- Houses two terminals, a diode and one outgoing lead on a solar panel's rear; potted. Datum: underside centre, x toward the lead, z outward.
- Below: 1 mm adhesive. Ribbon tails, 4 mm wide, rise at x = ±6.5 mm.
- Terminal plates: z = 5.5 mm, 0.8 mm thick, 22.6 mm wide overall, out to x = ±41 mm; 2.2 mm holes at (±27, ±4.5).
- Crimp barrel: x = 42.5 to 48 mm, closed in place by a tool from below.
- Cable: 6 mm, axis z = 6.9 mm, in a rubber bush 9 mm across, x = 51 to 71 mm.
- Welded clamp: 12 x 22 mm, centred at x = 61.2 mm, with 2 mm pegs at y = ±8.5 mm.
- Lid loops: x = ±30 mm, windows 5.6 mm wide at the foot, inner faces 15.3 mm from the centreline, bars up to z = 6.7 mm.
- Rack plane: z = 26.8 mm.
- 100 N cable tug, IP68, 6 W of diode heat; one million a year.

The cable's exit shapes this box. A bore of 8.3 mm in the end wall squeezes the 9 mm bush, so its 1.5 mm wall gives up about a fifth and seals on the cable. Outside, a half-round saddle continues the bore. The clamp's pegs drop into 2.2 mm holes in its flanges, and the weld then closes the pair round the bush, so a tug ends there and not at the crimp.

A 9 x 10 mm window in the floor lets the crimping anvil reach the barrel. A second window admits the ribbon tails.

The body is 110 x 30 x 17 mm, moulded in flame-retardant PC with 2 mm nominal walls. Four posts carry the terminals on studs that are melted over. Barbs at x = ±30 mm catch the lid.

The mould parts at z = 6.9 mm, which is both the cable's axis and the barbs' underside. Only the bore needs a side pin.

The part in build123d (millimetres):

```python
"""Cable box."""

from build123d import *

BOX_L, BOX_W, BOX_H, BOX_R, WALL, DRAFT = 110, 30, 17, 4, 2, 1
WINDOW = (26, 14)
WINDOW_R = 2
BED_T = 1
FOOT_D, FOOT_PITCH = 2, (90, 18)  # four feet keep the bed's thickness
POST_X, POST_PITCH, POST_D, STUD_D, HEAD_D, HEAD_H = 27, 9, 3.4, 2, 3.6, 1
CATCH_PITCH, BARB_W, BARB_OUT, BARB_H = 60, 4.5, 0.9, 3
STIRRUP_T = 1.8
PLAY = 0.2
GUARD_T, GUARD_H, GUARD_PITCH = 1.4, 9, 12  # ribs that keep a fingernail from the stirrups
BUSH_FROM = 51
OUTLET_D = 8.3
SADDLE_L = 12
SADDLE_W = 22
PEG_D = 2
PEG_PITCH = 17
TERMINAL_T = 0.8
TERMINAL_Z = 5.5
CRIMP_FROM = 42.5
CRIMP_TO = 48
CRIMP_H = 2.8
ANVIL_WINDOW = (9, 10)  # under the barrel, for the crimping tool
PLATE_TOP = TERMINAL_Z + TERMINAL_T
CABLE_Z = TERMINAL_Z + CRIMP_H / 2
CRIMP_X = (CRIMP_FROM + CRIMP_TO) / 2
SADDLE_X = (BOX_L + SADDLE_L) / 2 + PLAY
ON_FLOOR = (Align.CENTER, Align.CENTER, Align.MIN)
POSTS = GridLocations(2 * POST_X, POST_PITCH, 2, 2).locations
FEET = GridLocations(*FOOT_PITCH, 2, 2).locations


def box_room(top):
    """The inside of a box, from its floor to the height top."""
    with BuildPart() as room:
        with BuildSketch(Plane.XY.offset(WALL)):
            RectangleRounded(BOX_L - 2 * WALL, BOX_W - 2 * WALL, BOX_R - WALL)
        extrude(amount=top - WALL, taper=-DRAFT)
        fillet(room.edges().group_by(Axis.Z)[0], WALL / 2)
    return room.part


def saddle():
    """A flanged half tube, drawn open side down; the box turns it over, to lie under the bush."""
    with BuildPart() as half:
        with BuildSketch(Plane.YZ) as section:
            Circle(OUTLET_D / 2 + WALL)
            Rectangle(SADDLE_W, 2 * WALL)
            fillet(section.vertices().sort_by_distance((0, 0, 0))[:4], WALL / 2)
            Circle(OUTLET_D / 2, mode=Mode.SUBTRACT)
        extrude(amount=SADDLE_L / 2, both=True)
        split(bisect_by=Plane.XY)
    return half.part


def post(staked=True):
    """Carries a terminal, over which its stud is heat-staked into a head."""
    head = HEAD_D if staked else STUD_D
    with BuildPart() as stud:
        with BuildSketch(Plane.XY.offset(TERMINAL_Z)):
            Circle(POST_D / 2)
        extrude(amount=WALL - TERMINAL_Z, taper=-DRAFT)
        with Locations((0, 0, TERMINAL_Z)):
            Cylinder(STUD_D / 2, TERMINAL_T, align=ON_FLOOR)
        with BuildSketch(Plane.XY.offset(PLATE_TOP)):
            Circle(head / 2)
        extrude(amount=HEAD_H * (HEAD_D / head) ** 2, taper=DRAFT)
    return stud.part


def foot():
    with BuildPart() as pip:
        with BuildSketch():
            Circle(FOOT_D / 2)
        extrude(amount=-BED_T, taper=DRAFT)
    return pip.part


def anvil_window():
    with BuildPart() as window:
        with BuildSketch(), Locations((CRIMP_X, 0)):
            RectangleRounded(*ANVIL_WINDOW, WINDOW_R)
        extrude(amount=WALL)
    return window.part


def outlet():
    """The bush's seat in the end wall and along the saddle."""
    with BuildPart() as way:
        with BuildSketch(Plane.YZ.offset(BUSH_FROM)), Locations((0, CABLE_Z)):
            Circle(OUTLET_D / 2)
        extrude(amount=BOX_L, taper=-DRAFT / 2)
    return way.part


def make_centre_box(staked=True):
    with BuildPart() as box:
        with BuildSketch(Plane.XY.offset(CABLE_Z)) as waist:
            RectangleRounded(BOX_L, BOX_W, BOX_R)
        extrude(amount=BOX_H - CABLE_Z, taper=DRAFT)
        extrude(waist.sketch, -CABLE_Z, taper=DRAFT)
        fillet(box.edges().group_by(Axis.Z)[0], WALL)
        add(box_room(BOX_H), mode=Mode.SUBTRACT)
        with BuildSketch():
            RectangleRounded(*WINDOW, WINDOW_R)
        extrude(amount=WALL, mode=Mode.SUBTRACT)
        # Ramped barbs for the lid
        with BuildSketch(Plane.YZ.offset(-CATCH_PITCH / 2), Plane.YZ.offset(CATCH_PITCH / 2)):
            with Locations((BOX_W / 2, CABLE_Z)):
                Polygon((-PLAY, 0), (BARB_OUT, 0), (BARB_OUT, BARB_H / 5), (-PLAY, BARB_H), align=None)
            mirror(about=Plane.YZ)
        extrude(amount=BARB_W / 2, both=True)
        with BuildSketch(Plane.XY.offset(CABLE_Z)), GridLocations(CATCH_PITCH, BOX_W + STIRRUP_T, 2, 2):
            with GridLocations(GUARD_PITCH, 0, 2, 1):
                Rectangle(GUARD_T, STIRRUP_T + 4 * PLAY)
        extrude(amount=GUARD_H / 2, both=True, taper=DRAFT)
        with Locations(POSTS):
            add(post(staked))
        with Locations(FEET):
            add(foot())
    return box.part


staked = True

with BuildPart() as box:
    add(make_centre_box(staked))
    with Locations(Pos(SADDLE_X - 2 * PLAY, 0, CABLE_Z) * Rot(X=180)):
        add(saddle())
    with Locations((SADDLE_X, 0, CABLE_Z)), GridLocations(0, PEG_PITCH, 1, 2):
        Hole((PEG_D + PLAY) / 2)
    add([outlet(), anvil_window()], mode=Mode.SUBTRACT)

result = box.part
```
